The cab of a 32 t bulldozer needs a structural top, 12 a year. In plan, with x forward from the datum, the walls' inner faces are arcs: R 1,122 about x 360 in front, R 1,182 about x 280 behind, and R 1,922 about (390, ∓1,060) at the sides. Below stand a roll-over hoop across x 315, which takes a 283 kN side load, and four pillars. Above lies a plastic cap with two M10 screws at (1,170, ±470). M10 screws hold lamps at (1,305, ±470), (1,255, ±560) and (-540, ±545), turned outward 20°, 35° and 115° from straight ahead, each with a lead 45 mm behind. Two antennas with M16 x 1.5 studs sit at (-120, ±230). M10 screws pass through at (-800, ±90), (-500, ±90) and (-270, ±50), and a lead at (-650, 0).

The plate ties walls, pillars and hoop together, so it is S355 like them and is welded in. Its outline follows the four arcs exactly and lies against the walls' inner faces, which makes it about 2,384 mm long and 1,724 mm wide. The laser cuts that outline as easily as a rectangle.

I choose 10 mm. The M10 screws of lamps and cap then get a full diameter of thread in the plate itself, and no nuts are needed above the driver's head. The antennas' M16 studs are threaded in as well.

In all there are 23 holes:

- eight M10 threads
- two M16 x 1.5 threads for the antennas
- six of 11 mm where screws pass through
- seven of 16.5 mm for leads

The plate stays flat; the plastic cap above sheds the rain, except where the six lamp leads come down through it. Their holes must be filled with sealant round the leads, or water drips into the cab.

CAD program (FreeCAD, mm):

```python
"""Roof plate."""

import FreeCAD as App
import Part
from FreeCAD import Vector
from math import acos, atan2, cos, degrees, dist, radians, sin


def grid(xs, ys):
    return [(x, y) for x in xs for y in ys]


def both(v):
    return (-v, v)


SIDES = (-1, 1)  # right, left
CLEAR = {3: 3.4, 5: 5.5, 6: 6.6, 8: 9, 10: 11, 12: 13.5, 16: 17.5, 20: 22, 24: 26, 30: 33}  # ISO 273, medium
FRONT_ARC, SIDE_ARC, REAR_ARC = ((360, 0), 1140), ((390, -1060), 1940), ((280, 0), 1200)
WALL_IN = 18
ROOF_T = 10
FIN_SCREWS = [(x, y) for x in (-800, -500) for y in (-90, 90)]
NODE_X = -330
NODE_SCREWS = [(NODE_X + 60, y) for y in both(50)]
LAMPS = [(1305, 470, 20), (1255, 560, 35), (-540, 545, 115)]  # x and y of the screw, and the way the lamp looks
ANTENNAS, ROOF_SCREWS = [(-120, -230), (-120, 230)], grid((1170,), both(470))


def polar(r, angle, centre=(0, 0)):
    return (centre[0] + r * cos(radians(angle)), centre[1] + r * sin(radians(angle)))


def heading(a, b):
    return degrees(atan2(b[1] - a[1], b[0] - a[0]))


def holes(d, *points):
    return [Part.makeCylinder(d / 2, ROOF_T + 2, Vector(x, y, -ROOF_T - 1)) for x, y in points]


def cab_corner(front, inset=WALL_IN):
    """Where the arcs meet on the left."""
    (centre, r), (side, big) = FRONT_ARC if front else REAR_ARC, SIDE_ARC
    r, big, apart = r - inset, big - inset, dist(centre, side)
    spread = degrees(acos((big ** 2 + apart ** 2 - r ** 2) / (2 * big * apart)))
    return Vector(*polar(big, heading(side, centre) + (-spread if front else spread), side), 0)


def cab_plan(inset):
    front, rear, half = cab_corner(True, inset), cab_corner(False, inset), SIDE_ARC[0][1] + SIDE_ARC[1] - inset
    front_right, rear_right = Vector(front.x, -front.y, 0), Vector(rear.x, -rear.y, 0)
    arcs = [
        Part.Arc(front_right, Vector(FRONT_ARC[0][0] + FRONT_ARC[1] - inset, 0, 0), front),
        Part.Arc(front, Vector(SIDE_ARC[0][0], half, 0), rear),
        Part.Arc(rear, Vector(REAR_ARC[0][0] - REAR_ARC[1] + inset, 0, 0), rear_right),
        Part.Arc(rear_right, Vector(SIDE_ARC[0][0], -half, 0), front_right),
    ]
    return Part.Face(Part.Wire([arc.toShape() for arc in arcs]))


def roof_units():
    """The lamps: the screw's place, and the way they look."""
    return [((x, s * y), s * a) for x, y, a in LAMPS for s in SIDES]


def roof_holes():
    """Screws of the lamps; the holes for their leads, and the lead hole at (-650, 0)."""
    return [place for place, a in roof_units()], [polar(-45, a, place) for place, a in roof_units()] + [(-650, 0)]


screws, leads = roof_holes()
plate = cab_plan(WALL_IN).translated(Vector(0, 0, -ROOF_T)).extrude(Vector(0, 0, ROOF_T))
result = plate.cut(
    holes(10, *screws, *ROOF_SCREWS)
    + holes(16.5, *leads)
    + holes(16, *ANTENNAS)
    + holes(CLEAR[10], *FIN_SCREWS, *NODE_SCREWS)
)
Part.show(result)
```
